Between the flat foot plate of a walking brace and the wearer's shoe we need a block that brings the wearer's ankle up to the brace's ankle pin.

Measure from the back of the heel, at the plate's top face.

- **Shoe:** its sole rests 34 mm up at the heel and falls toward the toe at 6.5°. Its outline runs round circles of radius 42 mm at x = 42, 54 mm at x = 188 and 40 mm at x = 240 (4 mm toward the big toe). It is glued on.
- **Plate:** four M4 screws come up through it at x = 36 and 150, 24 mm to either side. Along the edge away from the big toe the plate bends upward, with an inside radius of 10 mm; the bend starts up to 2.8 mm inside the shoe's outline, near x = 196.
- **Load sensors:** two discs, 30 mm across, on the top at x = 42 and x = 195 (4 mm toward the big toe). Their leads leave on the side away from the big toe.

The load is 736 N at each step, at worst all on one sensor. Mass at the foot tires the wearer. Three a year.

A solid block would be needless mass at the foot, so the wedge is hollowed from below by twelve cells, each 22 mm long, with 3 mm ribs between neighbours. Printing in PA12 makes the cells and the sloping top in one piece, without a mould for three a year.

The roof over the cells is at least 4.6 mm thick, or 3.7 mm under the front sensor's lead groove. With 736 N on a 30 mm sensor, 1.04 MPa acts on a 22 mm span: 1.04 × 22² / (2 × 4.6²) = 12 MPa, well within the nylon's strength.

The heel and a 17 mm web at x = 141 to 158 stay solid, because the screws land there. They get 5 mm holes, 9 mm deep, for melted-in inserts. Two grooves in the top, 3 mm wide and 2 mm deep, let the sensor leads out under the shoe. The chamfer round the bottom is 3 mm wide across the bottom and 1 mm high, to clear the plate's bend. With a plain 0.6 mm chamfer, up to 2.2 mm of flat bottom would lie over the bend, where it has risen 2.2² / (2 × 10) = 0.24 mm, and the wedge wouldn't seat flat. Under the wedge's edge the bend has risen 2.8² / (2 × 10) = 0.39 mm, which leaves a gap of 0.6 mm.

The part in FreeCAD (millimetres):

```python
"""Heel wedge."""

import math
import FreeCAD as App
import Part
from FreeCAD import Vector

LOAD_D = 30
LOAD_AT = [(42, 0), (195, 4)]
SOLE = [(42, 0, 42), (188, 0, 54), (240, 4, 40)]
WEDGE_HEEL = 34
WEDGE_ANGLE = 6.5
WEDGE_SCREWS = [(x, y) for x in (36, 150) for y in (-24, 24)]


def hull(circles, z):
    """A wire round circles (x, y, radius), counter-clockwise, at level z."""
    ways = [math.atan2(b[1] - a[1], b[0] - a[0]) - math.acos((a[2] - b[2]) / math.dist(a[:2], b[:2])) for a, b in zip(circles, circles[1:] + circles[:1])]
    arcs = []
    for k, (x, y, r) in enumerate(circles):
        sweep = (ways[k] - ways[k - 1]) % math.tau
        arcs.append([Vector(x + r * math.cos(ways[k - 1] + sweep * f), y + r * math.sin(ways[k - 1] + sweep * f), z) for f in (0, 0.5, 1)])
    edges = []
    for (start, middle, end), following in zip(arcs, arcs[1:] + arcs[:1]):
        edges.append(Part.Arc(start, middle, end).toShape())
        edges.append(Part.LineSegment(end, following[0]).toShape())
    return Part.Wire(edges)


def sole_wire(z, inset=0):
    heel, ball, toe = [(x, y, r - inset) for x, y, r in SOLE]
    return hull([heel, ball, toe, ball], z)


def cell(x, y, height):
    """A block from z = 0 with its upright edges rounded."""
    block = Part.makeBox(x[1] - x[0], y[1] - y[0], height, Vector(x[0], y[0], 0))
    return block.makeFillet(3, [e for e in block.Edges if e.BoundBox.ZLength > 1])


WEDGE_TOP = App.Placement(Vector(0, 0, WEDGE_HEEL), App.Rotation(Vector(0, 1, 0), WEDGE_ANGLE))

# 3 wide across the bottom and 1 high: clears the foot plate's bend
chamfered = Part.makeLoft([sole_wire(0, 3), sole_wire(1)], True, True)
wedge = Part.Face(sole_wire(1)).extrude(Vector(0, 0, WEDGE_HEEL))
wedge = wedge.fuse(chamfered).removeSplitter()

# sloping top
above = Part.makeBox(400, 200, 60, Vector(-50, -100, 0))
wedge = wedge.cut(above.transformed(WEDGE_TOP.toMatrix()))

cuts = []
for x in (44, 69, 94, 119, 158, 183):  # cells, open below
    for y in ((-36, -1.5), (1.5, 36)):
        cuts.append(cell((x, x + 22), y, WEDGE_HEEL - 5 - round((x + 22) * math.tan(math.radians(WEDGE_ANGLE)))))
for x, y in WEDGE_SCREWS:
    cuts.append(Part.makeCylinder(5 / 2, 9, Vector(x, y, 0)))
for x, y in LOAD_AT:  # grooves for the leads, 2 deep
    groove = Part.makeBox(3, y - LOAD_D / 2 + 60, 3, Vector(x - 1.5, -60, -2))
    cuts.append(groove.transformed(WEDGE_TOP.toMatrix()))

result = wedge.cut(cuts)
Part.show(result)
```
